Two of these sit on the sliding tool shaft of each robot, one near each end, and stop it at the ends of its travel, so 800 a year are needed. The shaft is hardened, 16 mm outside and 11 mm inside, and may be notched across its side by up to 0.7 mm. The upper one sits flush with the shaft's end and runs down into a well of 36 mm bore on to a rubber ring 32 mm across; the lower one carries a 30 mm rubber pad on its face. Either may be pressed along the shaft with up to 530 N and must not slip. It has to come off for service, in a clean room-temperature cell.

The collar must grip a hard, thin-walled shaft, come off again and never creep. A set screw would mark the shaft and could slide. I use a slit clamp ring, turned from 303 stainless, which needs no plating on the bore, then drilled and slit on the mill.

It is 34 mm across, which covers both rubber pieces and leaves 1 mm in the well, and 9 mm high. That takes the M4 screw's 7 mm head in a 7.4 mm counterbore with 0.8 mm to spare above and below.

The screw closes a 1.5 mm slit on one side. Its axis lies only 9.4 mm from the centre, so its shank cuts 0.6 mm into the shaft's outline and lies in a shallow notch there. The clamp takes up the play, and the screw keys the collar: it cannot move along the shaft while the screw is in. The edges are broken by 0.3 mm.

The model, in CadQuery:

```python
"""Collar."""

import cadquery as cq

CLEAR = {3: 3.4, 4: 4.5, 5: 5.5, 6: 6.6, 8: 9}
QUILL_D = 16
COLLAR_D = 34
COLLAR_H = 9
COLLAR_SLIT = 1.5
COLLAR_EDGE = 0.3
COLLAR_SCREW_X = 9.4
COLLAR_SEAT = 7
COLLAR_BORE = 7.4

COLLAR_SCREW = cq.Plane(
    origin=(COLLAR_SCREW_X, COLLAR_SEAT, COLLAR_H / 2), xDir=(1, 0, 0), normal=(0, 1, 0)
)


def bore(d, depth):
    return cq.Workplane(COLLAR_SCREW).circle(d / 2).extrude(-depth)


collar = (
    cq.Workplane("XY")
    .circle(COLLAR_D / 2)
    .circle(QUILL_D / 2)
    .extrude(COLLAR_H)
    .edges("%CIRCLE")
    .chamfer(COLLAR_EDGE)
)
slit = cq.Workplane("XY").box(COLLAR_D, COLLAR_SLIT, COLLAR_H, centered=(False, True, False))
head = cq.Workplane(COLLAR_SCREW).circle(COLLAR_BORE / 2).extrude(COLLAR_D / 2)

result = (
    collar.cut(slit)
    .cut(head)
    .cut(bore(CLEAR[4], COLLAR_SEAT))
    .cut(bore(4, COLLAR_D))
)
```
